- Fixed core inside a spinning drum. The drum drags gas along it, away from the motor, in the last stage of a vacuum pump.
- Datum: the plane where the outer stator stands on this part; positive toward the motor.
- Drum: 73 mm bore, smooth, 60,000 rpm, anticlockwise seen from the motor. Its rim is at −1.5 mm and its closed end at −23 mm. Its radius grows 0.08 mm at speed; allow 0.15 mm of sideways movement.
- Outer stator: tube 76.8 to 84 mm across, pressing with 280 N.
- Casing: floor at +4.5 mm, in an 89 mm bore; the part centres there.
- Motor spigot: 62 mm across, rising through the floor to −4.5 mm.
- Gas must return through the middle and escape into the ring space round the outer tube.
- Foreline vacuum, warm. 1,500 a year.

Drag works only across a small gap. The drum grows away from this core, so 0.25 mm at rest covers the 0.15 mm of sideways movement: the core is 72.5 mm across. It is 22 mm long and stops 1 mm short of the drum's closed end.

Twelve left-handed grooves, 2.5 mm wide and 1.2 deep with a 48 mm lead, turn the drum's anticlockwise pull into flow away from the foot. Lands of 1.5 mm between them hinder backflow. The grooves are cut on the lathe as a twelve-start thread. They open at the free end and run out into a 3.5 mm relief at the foot, where gas enters.

The 66 mm bore leaves 2 mm round the motor spigot for the returning gas. Six slots under the foot, 16 mm wide and 2.5 deep, let it out to the ring space.

The foot is 4.5 mm thick and carries the 280 N. Its last 2 mm are 88.94 mm across and centre it in the casing. 6061-T6 suits the fine grooves.

The part in FreeCAD (millimetres):

```python
"""Inner drag stator. Left-handed grooves lead the gas away from the foot, inside the drum; it leaves through the bore. The foot carries the outer stator."""

import FreeCAD as App
import Part
from FreeCAD import Vector

SLIP = 0.06
PLENUM_D = 89
DRUM_BORE = 73
INNER_GAP = 0.25
FOOT_T, EXHAUSTS, EXHAUST_W, EXHAUST_DEPTH = 4.5, 6, 16, 2.5  # the gas leaves under the inner stator's foot
DRAG_D = 84
INNER_D, INNER_BORE, INNER_L, INNER_RUN_OUT = DRUM_BORE - 2 * INNER_GAP, 66, 22, 3.5
GROOVES = 12
GROOVE_LEAD = 48
GROOVE_W = 2.5
INNER_DEPTH = 1.2
LAND_END = 1.5  # chamfer that trims the lands' thin ends
INNER_RELIEF = INNER_D - 2 * INNER_DEPTH - 0.4
INNER_OUT = [
    (INNER_D, -INNER_L, LAND_END),
    (INNER_D, -INNER_RUN_OUT),
    (INNER_RELIEF, -INNER_RUN_OUT),
    (INNER_RELIEF, 0),
    (DRAG_D, 0, 0.3),
    (DRAG_D, FOOT_T - 2),
    (PLENUM_D - SLIP, FOOT_T - 2),
    (PLENUM_D - SLIP, FOOT_T, 0.3),
]
INNER_IN = [(INNER_BORE, -INNER_L, 0.3), (INNER_BORE, FOOT_T, 0.3)]
AXIS = Vector(0, 0, 1)


def turned(outside, inside):
    """The solid of revolution between two contours."""
    corners = outside + inside[::-1]
    points = []
    for i, (d, z, *size) in enumerate(corners):
        corner = Vector(d / 2, 0, z)
        if size:  # chamfered: one point on each side of the corner
            for near_d, near_z, *_ in (corners[i - 1], corners[(i + 1) % len(corners)]):
                along = (Vector(near_d / 2, 0, near_z) - corner).normalize()
                points.append(corner + along * size[0])
        else:
            points.append(corner)
    section = Part.Face(Part.makePolygon(points + points[:1]))
    return section.revolve(Vector(0, 0, 0), AXIS, 360)


def channel(d, depth, start, end, lefthand=False):
    """One helical groove in a face of diameter d."""
    helix = Part.makeHelix(GROOVE_LEAD, end - start, d / 2, 0, lefthand)
    helix.translate(Vector(0, 0, start))
    r, w = d / 2, GROOVE_W / 2
    section = Part.makePolygon([
        Vector(r - depth, 0, start - w),
        Vector(r + depth, 0, start - w),
        Vector(r + depth, 0, start + w),
        Vector(r - depth, 0, start + w),
        Vector(r - depth, 0, start - w),
    ])
    return Part.Wire(helix.Edges).makePipeShell([section], True, True)


def polar(shape, count):
    """Copies of a shape, evenly spaced around the axis."""
    return [shape.rotated(Vector(0, 0, 0), AXIS, i * 360 / count) for i in range(count)]


cut = channel(INNER_D, INNER_DEPTH, -INNER_L - GROOVE_W, -INNER_RUN_OUT / 2, lefthand=True)
exhaust = Part.makeBox(
    PLENUM_D / 2, EXHAUST_W, 2 * EXHAUST_DEPTH,
    Vector(PLENUM_D / 4, -EXHAUST_W / 2, FOOT_T - EXHAUST_DEPTH),
)

stator = turned(INNER_OUT, INNER_IN)
stator = stator.cut(polar(cut, GROOVES))
stator = stator.cut(polar(exhaust, EXHAUSTS))

result = stator.removeSplitter()
Part.show(result)
```
